Two camera pods tilt together on either side of a fixed neck. Give them one common roof against drips, glare and knocks. From the tilt axis, x sideways, y rearward, z up: the pods span x 104 to 186 on each side, y −67 to 96, with their tops at z 68. Their windows sit in the front faces, centred at z 22. Spacers, 12 in diameter and 18 high, stand on them at x ±150, y −45 and 60, for M4 screws.

The neck between them is 140 wide and reaches 66.5 from the axis to the rear. The head tilts 91 degrees each way, and the roof must never touch the neck. Stay below z 100, and no farther back than y 110. Somebody may lean on an edge with 50 N. Sixty a year, painted white.

One sheet of 5052, 1.5 mm thick and 408 wide, covers both pods. It runs from y −110 to 106, so it overhangs them by 43 mm in front and 10 behind. Glare sets the front: 64 mm above the middle of the windows, an overhang of 6 mm would keep off only light within 5 degrees of overhead. With 43 mm the roof keeps off light steeper than 56 degrees, and still clears the neck when the head looks down.

The neck decides the middle. When the head looks straight up, the roof hangs behind the neck, and at 91 degrees its rear edge comes 1.8 mm nearer. With the underside at z 70.2, 2 mm remain. Over the pods the sheet rises to sit flat on the spacers, then falls to z 73 at the outer edges, so water runs off there. What lands between the spacers, on 300 of the 408 mm, gathers on the level middle and leaves over its front and rear edges, the last of it only when the head tilts.

That takes six bends, all of 30 mm radius and parallel, which one round-nosed punch in a press brake gives. A 50 N push on an outer edge acts 48 mm from the spacer, which makes 2.4 N·m. Near a corner only about 66 mm of the sheet shares it: on 66 × 1.5²/6 = 24.8 mm³ that is 97 MPa, half of the 193 at which 5052-H32 yields. On the front edge the same push acts 59 mm from the spacer: 2.95 N·m on about 77 mm of sheet, or 28.9 mm³, is 102 MPa, which still holds. The outer corners are rounded by 18 mm, since hands pass there.

CAD program (CadQuery, mm):

```python
"""Sunshade."""

import math
import cadquery as cq

CLEAR = 4.5


def mirrored(half):
    """An outline from its left half."""
    return [*half, *[(-u, v) for u, v in reversed(half)]]


POD_HIGH = 68
SHADE_YS, SHADE_X = (-45, 60), 150
SHADE_T, SHADE_LOW, SHADE_SPACER, SHADE_HALF, SHADE_FRONT, SHADE_REAR = 1.5, 71, 18, 204, -110, 106  # the front edge keeps light steeper than 56 degrees off the windows
SHADE_HIGH = POD_HIGH + SHADE_SPACER + SHADE_T / 2
SHADE_PATH = [(-SHADE_HALF, 73), (-170, SHADE_HIGH), (-130, SHADE_HIGH), (-88, SHADE_LOW)]
SHADE_BEND = 30  # inner radius

# from the middle of the sheet to its upper face, at each point of the path
rim = math.atan2(SHADE_HIGH - 73, SHADE_HALF - 170)
ramp = math.atan2(SHADE_HIGH - SHADE_LOW, 130 - 88)
half_t = SHADE_T / 2
offsets = [
    (-half_t * math.sin(rim), half_t * math.cos(rim)),
    (-half_t * math.tan(rim / 2), half_t),
    (half_t * math.tan(ramp / 2), half_t),
    (half_t * math.tan(ramp / 2), half_t),
]
upper = mirrored([(x + dx, z + dz) for (x, z), (dx, dz) in zip(SHADE_PATH, offsets)])
lower = mirrored([(x - dx, z - dz) for (x, z), (dx, dz) in zip(SHADE_PATH, offsets)])

shade = (
    cq.Workplane("XZ", origin=(0, SHADE_REAR, 0))
    .polyline(upper + lower[::-1])
    .close()
    .extrude(SHADE_REAR - SHADE_FRONT)
)

# bends: the inner edges lie one sheet thickness inside the highest and lowest ones
shade = shade.edges("|Y").edges(">>Z[-2] or <<Z[-2]").fillet(SHADE_BEND)
shade = shade.edges("|Y").edges(">Z or <Z").fillet(SHADE_BEND + SHADE_T)

# rounded outer corners
shade = (
    shade.edges()
    .filter(lambda e: abs(e.Center().x) > SHADE_HALF - 1 and e.Length() < 2 * SHADE_T)
    .fillet(18)
)

# screw holes
shade = (
    shade.copyWorkplane(cq.Workplane("XY", origin=(0, 0, SHADE_HIGH + SHADE_T / 2)))
    .pushPoints([(x, y) for x in (SHADE_X, -SHADE_X) for y in SHADE_YS])
    .hole(CLEAR)
)

result = shade
```
